Front housing of a drone's tilting camera ball; 40 a year. Datum: ball centre; x along the tilt axis, y aft, z up, in mm.

- Zoom camera, 230 g: 44 square, y −40 to 36, centred on z −12. Its 40 lens reaches y −53.5. M2.5 threads in its side at x −22: y −20 and 8, z −20. Glued on its top: the gimbal controller, 12 g, 40 x 22 x 9, y 11 to 33.
- Thermal core, 22 g: 21 square, y −40 to −24, centred on z 21. Its 13 lens reaches y −51.
- Windows: 44 x 2 and 16 x 1.5.
- Tilt motor: 35 diameter, face at x 28, four M2.5 on a 15 circle.
- Idler bearing: 21 x 5, outer face at x −43.
- Yoke: cheeks at x ±44; behind, a bow of inner radius 63.
- Rear cover: joins at y 22, with 2.2 screws at z ±47 and 5 mm locating spigots, 1.5 long.

Loads reach 3 g, in light rain.

The shell holds two cameras, a motor and a bearing in line. PA12 powder printing makes all their seats in one piece, without a mould.

It is a sphere of 62 mm radius with flat sides at x ±43, which leaves 1 mm to the yoke. Walls are 1.6 mm. The back is open at y 22, for the cameras to enter and the powder to leave.

The zoom camera is screwed to two 8.4 mm posts. With the controller on it, it pulls with 7.1 N at 3 g, so a 2 mm web ties each post to the round wall. The lens has 0.5 mm all round in its 41 mm barrel.

The motor sits in a 37 mm cup with a 4 mm floor. The bearing's seat is bored to 21.03 mm after printing, because a printed bore is too rough for it. It is printed at 20.2 mm, which leaves the tool 0.4 mm to cut all round; printed at the finished size, it would leave nothing. The printed lead-in is 21.83 mm wide at the mouth, so that 0.4 mm of it is left after boring. Both windows are glued into stepped seats.

For the cover there is a round seat above and a slot 1 mm longer below. The slot takes up the scatter between two printed pieces. The joint itself is two 1.6 mm edges with one screw above and one below, and bare it wouldn't keep driven rain out. So the cover goes on with a 1 mm bead of neutral-curing silicone all round the joint; the acetic kind corrodes electronics. The bead also runs round both spigots, because water can creep in along the screws. What squeezes out is wiped flush, because the yoke is only 1 mm away. To open the ball, the bead is cut with a thin blade, and a new one is laid afterwards.

The part in CadQuery (millimetres):

```python
"""Ball shell."""

import cadquery as cq

BOND = 0.2
LEAD_IN = 0.4
BALL_R = 62
BALL_HALF = 43
BALL_WALL = 1.6
BALL_SPLIT = 22  # the rear cover goes on here with a bead of neutral-curing silicone, also round its spigots
FACE_Y, LENS_Y, LENS_Z, LENS_D, THERMAL_Z, THERMAL_D = -53, -57, -12, 42, 21, 14
CHEEK_X = 44
SMALL_MOTOR = (35, 16, 15)
IDLER_SEAT, IDLER_STOCK = (21.03, 5), 0.83  # finished size; what the print leaves on the diameter for boring
BACK_SPIGOT, BACK_SLOT, BACK_POST_Z = (5, 1.5), 1, 42  # the upper spigot locates the ball's back; the lower one's seat is this much longer than wide
ZOOM_HALF = 22
CAMERA_WEB = 2  # ties each of the zoom camera's two posts to the ball's round wall, so that its lens hangs clear in the barrel


def both_ways(half):
    return -half, half


def block(xs, ys, zs):
    return (
        cq.Workplane("XY")
        .box(xs[1] - xs[0], ys[1] - ys[0], zs[1] - zs[0], centered=False)
        .translate((xs[0], ys[0], zs[0]))
    )


def along_x(d, x0, x1, points=((0, 0),)):
    """Cylinders from x0 to x1 at points of (y, z)."""
    return cq.Workplane("YZ", origin=(x0, 0, 0)).pushPoints(points).circle(d / 2).extrude(x1 - x0)


def along_y(d, y0, y1, points):
    """Cylinders from y0 to y1 at points of (x, z)."""
    return cq.Workplane("XZ", origin=(0, y1, 0)).pushPoints(points).circle(d / 2).extrude(y1 - y0)


def idler_seat(d, depth, stock):
    """A bore with a lead-in, from the ball's side inward; the lead-in outlasts the boring of the stock."""
    r, mouth = (d - stock) / 2, d / 2 + LEAD_IN
    return (
        cq.Workplane("XY", origin=(-BALL_HALF, 0, 0))
        .polyline([(-1, 0), (-1, mouth), (0, mouth), (mouth - r, r), (depth, r), (depth, 0)])
        .close()
        .revolve(360, (0, 0), (1, 0))
    )


BACK_SCREWS = [(0, z) for z in both_ways(47)]
CAMERA_SCREWS = [(y, LENS_Z - 8) for y in (-20, 8)]
LENS_AXIS, THERMAL_AXIS = [(0, LENS_Z)], [(0, THERMAL_Z)]


def ball_body(wall, y0, y1):
    return (
        cq.Workplane("YZ")
        .sphere(BALL_R - wall)
        .intersect(block(both_ways(BALL_HALF - wall), (y0, y1), (-70, 70)))
    )


floor, seat_d, seat_depth = CHEEK_X - SMALL_MOTOR[1], BACK_SPIGOT[0] + 2 * BOND, BACK_SPIGOT[1] + 0.3

room = (
    ball_body(BALL_WALL, FACE_Y + BALL_WALL, BALL_SPLIT + 1)
    .cut(along_x(SMALL_MOTOR[0] + 5.2, floor - 4, BALL_HALF))
    .cut(along_x(26, -BALL_HALF, 7 - BALL_HALF))
    .cut(along_x(8.4, -ZOOM_HALF - 25, -ZOOM_HALF, CAMERA_SCREWS))
)
for y, z in CAMERA_SCREWS:
    room = room.cut(
        block((-ZOOM_HALF - 25, -ZOOM_HALF - 0.5), (y - CAMERA_WEB / 2, y + CAMERA_WEB / 2), (z - BALL_R, z))
    )
for zs in ((BACK_POST_Z, 70), (-70, -BACK_POST_Z)):
    room = room.cut(block(both_ways(4), (BALL_SPLIT - 12, 30), zs))
room = room.cut(along_y(THERMAL_D + 3.5, FACE_Y, FACE_Y + 8, THERMAL_AXIS))

motor_screws = (
    cq.Workplane("YZ", origin=(floor - 5, 0, 0))
    .polarArray(SMALL_MOTOR[2] / 2, 45, 360, 4)
    .circle(2.8 / 2)
    .extrude(6)
)
back_slot = (
    cq.Workplane("XZ", origin=(0, BALL_SPLIT, 0))
    .pushPoints(BACK_SCREWS[:1])
    .slot2D(BACK_SLOT + seat_d, seat_d, 90)
    .extrude(seat_depth)
)

shell = (
    ball_body(0, FACE_Y, BALL_SPLIT)
    .union(along_y(LENS_D + 6, LENS_Y, -40, LENS_AXIS))
    .cut(room)
    .cut(along_y(LENS_D + 2 + 2 * BOND, LENS_Y, LENS_Y + 2.5, LENS_AXIS))
    .cut(along_y(LENS_D - 1, LENS_Y, -38, LENS_AXIS))
    .cut(along_y(THERMAL_D + 2 + 2 * BOND, FACE_Y - 1, FACE_Y + 1.5, THERMAL_AXIS))
    .cut(along_y(THERMAL_D - 1 + 2 * BOND, FACE_Y - 1, -40, THERMAL_AXIS))
    .cut(along_x(SMALL_MOTOR[0] + 2, floor, BALL_HALF + 1))
    .cut(along_x(7, floor - 5, floor))
    .cut(motor_screws)
    .cut(idler_seat(*IDLER_SEAT, IDLER_STOCK))
    .cut(along_x(19, -BALL_HALF, 8 - BALL_HALF))
    .cut(along_x(2.8, -ZOOM_HALF - 5, -ZOOM_HALF + 1, CAMERA_SCREWS))
    .cut(along_x(5.4, -ZOOM_HALF - 25, -ZOOM_HALF - 4, CAMERA_SCREWS))
    .cut(along_y(1.8, BALL_SPLIT - 10, BALL_SPLIT, BACK_SCREWS))
    .cut(along_y(seat_d, BALL_SPLIT - seat_depth, BALL_SPLIT, BACK_SCREWS[1:]))
    .cut(back_slot)
)

result = shell
```
